A small robot arm stands on a hollow cast pedestal. This part closes the pedestal's underside against oil mist and swarf, and comes off when the motor inside is serviced.

Positions are from the first axis, with x to the rear:
- The opening is a Ø160 circle on the axis, joined to a rectangle from x = 1 to 131 and y = ±56.
- The surrounding face has M4 threads at (−86, 0), (0, ±86) and (136, ±40).
- That face lies 5 mm above the table. Nothing may touch the table, screw heads included.
- The feet stand down at the four corners, where |x| > 82 and |y| > 68. The pedestal ends at x = 144.
- A bead of sealant goes into the joint.
- It carries only its own weight.
- 300 a year.

The plate carries nothing, so the 5 mm below the face sets its thickness. With 1.5 mm of sheet and an M4 button head of 2.2 mm, 1.3 mm is left above the table.

I laser-cut it from 5052 aluminium and paint it. The sheet stands oil mist well, and a flat outline needs no tooling at 300 a year.

The outline follows the opening: a Ø186 disc joined to a rectangle 132 mm wide that ends at x = 142. This laps the opening by 13 mm round the circle, 10 mm at the sides and 11 mm at the rear, which gives the sealant a land. The rectangle stays 2 mm clear of the feet on each side, and its corners are rounded by 8 mm.

Five 4.5 mm holes take the M4 screws. The narrowest metal outside a hole is 3.75 mm, at the two rear ones.

The model, in CadQuery:

```python
"""Floor plate."""

import cadquery as cq

CLEAR = {2.5: 2.9, 3: 3.4, 4: 4.5, 5: 5.5, 6: 6.6, 8: 9, 10: 11}  # through holes
PAD = (82, 68)
SHEET = 1.5
FLOOR_SCREWS = [(-86, 0), (0, 86), (0, -86), (136, 40), (136, -40)]

pad = (
    cq.Workplane("XY")
    .center(71, 0)
    .rect(142, 2 * PAD[1] - 4)
    .extrude(SHEET)
    .edges("|Z")
    .fillet(8)
)

plate = (
    cq.Workplane("XY")
    .circle(93)
    .extrude(SHEET)
    .union(pad)
    .faces(">Z")
    .workplane(origin=(0, 0, SHEET))
    .pushPoints(FLOOR_SCREWS)
    .hole(CLEAR[4])
)

result = plate
```
